To open a barn robot, the farmer lifts its hood at the nose, 1.4 m from the hinges. This part gives the hand a hold there, gloved or wet. The hood and what it carries weigh 20 kg, so reckon with 100 N upward. The hood's wall is 4 mm polyethylene. Two tapping screws of 4.2 mm come through it from inside, 116 mm apart at one height, each with a 2 mm rubber washer on the outer face. At each screw the wall faces 6.5 degrees upward and 3 degrees away from the middle. The robot's bumper line lies 66 mm in front of the screws, and the part must stay behind it. Under the part the hood's lip runs forward to that line; its top falls from about 22 mm below the screws at the wall to 38 mm at its edge. It lives with muck, hosing and -10 to 40 °C. The series is 60 a year.

Both feet must sit square on a wall that leans and curves. In printed PA12 those angles cost nothing, and 60 a year would not pay for a mould.

The grip is a bar 140 mm long, 20 high and 12 deep, with all edges rounded to 3 mm. With 100 N at mid-span between the feet, the bending stress is 100 × 116 / 4 / 730 = 4.0 MPa, small for nylon.

Two posts of 17 by 16 mm hold the bar about 35 mm off the hood and leave 99 mm between them for four fingers; a thick glove is a tight fit. A gloved finger is some 25 mm thick. With posts 15 mm shorter and the bar level with the screws, it would find about 20 mm behind the bar and only 16 to 19 mm between bar and lip. So the bar stands 15 mm further forward than that, and 6 mm above the screws. That gives about 35 mm behind it and 26 to 29 mm under it, and leaves its front 19 mm behind the bumper line. It also buries the posts' square ends: the posts rise at 6.5 degrees, and even the shorter ones would stand up to 0.9 mm out of the top of a bar level with the screws. Each foot pries at the wall with 50 N × 41 mm = 2.1 Nm, where the shorter posts would make it 1.3, so the first handle should be pulled with 100 N on a hood at 40 °C. Each foot is cut to its own wall angle and has a blind 3.3 mm hole, 14 mm deep, in line with the screw. No screw shows outside, and the rubber washers seal the holes in the wall.

The part in build123d (millimetres):

```python
"""Handle. The origin is the middle of the bar's front face; x runs back toward the hood, and z up.
HANDLE_X and HANDLE_FOOT_X count from the bumper line, HANDLE_Z and HANDLE_FOOT_Z from the ground."""

from build123d import *

NEAR, FAR = SIDES = (-1, 1)  # the handle's two ends, toward -y and +y
HANDLE_X, HANDLE_Z, HANDLE, HANDLE_POST_Y = 19, 429, (12, 140, 20), 58  # room for a gloved finger behind the bar and under it
HANDLE_FOOT_X, HANDLE_FOOT_Z, HANDLE_SPLAY, HANDLE_LEAN = 66.4, 423, 3, 6.5
PAD_T = 2
FLIP = Rot(0, 180, 0)


def lift(z):
    return Pos(0, 0, z)


def pin_hole(d, place, depth):
    """A hole from that place, so deep against its z."""
    with Locations(place * lift(-depth / 2)):
        Cylinder(d / 2, depth, mode=Mode.SUBTRACT)


def hood_spot(point, bearing, elevation):
    """The plane that touches the hood's outside at that point; the angles give the way in which it looks."""
    way = Vector(1, 0, 0).rotate(Axis.Y, -elevation).rotate(Axis.Z, bearing)
    return Plane(point, x_dir=Vector(0, 0, 1).cross(way), z_dir=way)


HANDLE_FEET = [hood_spot((HANDLE_FOOT_X, side * HANDLE_POST_Y, HANDLE_FOOT_Z), 180 - side * HANDLE_SPLAY, HANDLE_LEAN) for side in SIDES]

home = Pos(-HANDLE_X, 0, -HANDLE_Z)
with BuildPart() as handle:
    with Locations((HANDLE[0] / 2, 0, 0)):
        Box(*HANDLE)
    fillet(handle.edges(), 3)
    for foot in HANDLE_FEET:
        with BuildSketch(Plane(home * foot.location * lift(PAD_T))):
            RectangleRounded(17, HANDLE[2] - 4, 3)
        extrude(amount=foot.origin.X - HANDLE_X - HANDLE[0] / 2 - PAD_T)
    for foot in HANDLE_FEET:
        pin_hole(3.3, home * foot.location * lift(PAD_T) * FLIP, 14)

result = handle.part
```
